On a robot's elbow shaft, 40 mm thick, two bearings are clamped in one stack by an M12 screw. This part keeps them apart.

- Measured from the arm's middle, a thin sealing disc on the first bearing's inner ring ends at 79.3 mm, and the second bearing's inner ring begins at 91.
- The disc is flat out to 56 mm diameter; beyond that it is dished and must stay free.
- A plate turns round the part from 87 mm outward, with a 60 mm opening.
- The clamping force is taken as 40 kN, and the stack must not settle.
- One for each robot, 200 a year.

This is a plain ring, and only its outside diameter is open. I choose 50 mm: it bears on the flat of the disc, stays 3 mm inside the dished part, and leaves 5 mm all round to the turning plate.

The length is 91 - 79.3 = 11.7 mm. The bore is 40.1, so the ring slides on without force and still sits centred. Inside the chamfers that leaves about 620 mm² of face, and 40 kN presses it with 64 MPa, which C45 carries without settling.

It is turned from thick-walled tube, which wastes less than solid bar. The outer edges have 0.5 mm chamfers, so a burr can't hold the stack open.

CAD program (FreeCAD, mm):

```python
"""Crank spacer."""

import FreeCAD as App
import Part
from FreeCAD import Vector

LEAD_IN = 0.5
TUBE_W = 100
SHAFT = 40
BEARING_W = 19
CAGE_ROOM = 4
SEAL_W = 5
SEAL_LIP_T = 1
CAP_LAND = 50
DISC_T = 0.3
CRANK_Y = 87
CRANK_T = 25
CRANK_BEARING_W = 21


def sleeve(bore, outside, length, edge):
    """A ring on z = 0, its outer edges chamfered."""
    body = Part.makeCylinder(outside / 2, length)
    rims = [e for e in body.Edges if isinstance(e.Curve, Part.Circle)]
    body = body.makeChamfer(edge, rims)
    return body.cut(Part.makeCylinder(bore / 2, length + 2, Vector(0, 0, -1)))


SEAL_AT = TUBE_W / 2 + SEAL_LIP_T
BEARING_AT = SEAL_AT + SEAL_W + CAGE_ROOM
CONE_OUT = BEARING_AT + BEARING_W
CRANK_OUT = CRANK_Y + CRANK_T


def spacer(length, outside):
    return sleeve(SHAFT + 0.1, outside, length, LEAD_IN)


def make_crank_spacer():
    return spacer(CRANK_OUT - CRANK_BEARING_W - CONE_OUT - DISC_T, CAP_LAND)


result = make_crank_spacer()
Part.show(result)
```
